At the front of a microscope objective, this piece stops a stack of lens cells that is pressed forward with 110 N, and it keeps the front lens from falling out if its bond fails. Measured back from the front cell's end face, the flat lens (19.9 mm across, needing 15 mm clear for light) starts at 0.2 and must not be touched; the cell is 21.99 across with a 20.3 bore; the barrel begins at 4.3 with a male M25 x 0.5 thread, 5.2 long; and a fixed outer cover surrounds the nose with a 25.4 mm hole from 0.5 to 1.9 and a 28 mm bore behind that. The nose must be adjustable by 0.5 mm each way along the barrel, should reflect little light, and is needed 5,000 times a year.

Stopping the cell while sparing the glass calls for a lip that bears on the cell's rim only. Its 19.4 mm window overlaps the lens by 0.25 a side, 0.2 clear of it, and leaves the 15 mm of light free. The lip is 1.1 thick; 110 N shears it at 110 / (π × 22.4 × 1.1) = 1.4 MPa, so aluminium 6061-T6 is ample. Black anodising keeps it dark.

It is turned from tube, with lip, 22.4 mm bore and thread all reached from the rear. The front is 25 across, to pass the cover's hole. Behind that it widens to 27.5 to give the M25 x 0.5 thread a wall.

This skirt starts 0.6 behind the cover's lip, and the thread's run-out groove starts 0.6 ahead of the barrel's end. Both allow the 0.5 of travel. The thread is 3.7 long and stays fully engaged throughout.

The part in build123d (millimetres):

```python
"""Nose. Its tip is at z = 0 and the front cell's end face at z = 1.1. The sleeve is the outer cover."""

from build123d import *

EDGE = 0.2  # broken edges
FINE_RELIEF = 0.2  # on the diameter, beyond an inside thread's root
FOCUS_TRAVEL = 0.5  # each way
FOCUS_ROOM = FOCUS_TRAVEL + 0.1
SLEEVE_AT = 1.6
LIP_T = 1.4
NOSE_D = 25
TIP_D, NOSE_CONE_L = 22.5, 1.2
MOUTH_D, MOUTH_L, WINDOW_D, NOSE_LIP_T = 21, 0.9, 19.4, 1.1
NOSE_L, NOSE_BORE = 10, 22.4
SKIRT_D, SKIRT_AT = 27.5, SLEEVE_AT + LIP_T + FOCUS_ROOM
NOSE_THREAD_D, NOSE_RELIEF_AT, NOSE_RELIEF_W = 25, 4.8, 1.5  # M25 x 0.5
NOSE_THREAD_L = NOSE_L - NOSE_RELIEF_AT - NOSE_RELIEF_W


def add_round(d, start, length, mode=Mode.ADD):
    """A circle about the axis, extruded from z = start."""
    with Locations((0, 0, start)):
        Cylinder(d / 2, length, align=(Align.CENTER, Align.CENTER, Align.MIN), mode=mode)


def cut_round(d, start, length):
    add_round(d, start, length, Mode.SUBTRACT)


def rims(part, d, *heights):
    """The circular edges of diameter d at these heights."""
    circles = part.edges().filter_by(GeomType.CIRCLE)
    return [e for e in circles if abs(2 * e.radius - d) < 1e-4 and any(abs(e.arc_center.Z - z) < 1e-4 for z in heights)]


with BuildPart() as nose:
    with BuildSketch(Plane.XZ):  # cone, mouth and window
        Polygon((WINDOW_D / 2, SKIRT_AT), (WINDOW_D / 2, MOUTH_L), (MOUTH_D / 2, 0), (TIP_D / 2, 0),
                (NOSE_D / 2, NOSE_CONE_L), (NOSE_D / 2, SKIRT_AT), align=None)
    revolve(axis=Axis.Z)
    add_round(SKIRT_D, SKIRT_AT, NOSE_L - SKIRT_AT)
    # Bore behind the lip, relief and thread
    cut_round(NOSE_BORE, NOSE_LIP_T, NOSE_L)
    cut_round(NOSE_THREAD_D + FINE_RELIEF, NOSE_RELIEF_AT, NOSE_RELIEF_W)
    cut_round(NOSE_THREAD_D, NOSE_L - NOSE_THREAD_L, NOSE_THREAD_L)
    chamfer(rims(nose, SKIRT_D, SKIRT_AT, NOSE_L) + rims(nose, NOSE_THREAD_D, NOSE_L), EDGE)

result = nose.part
```
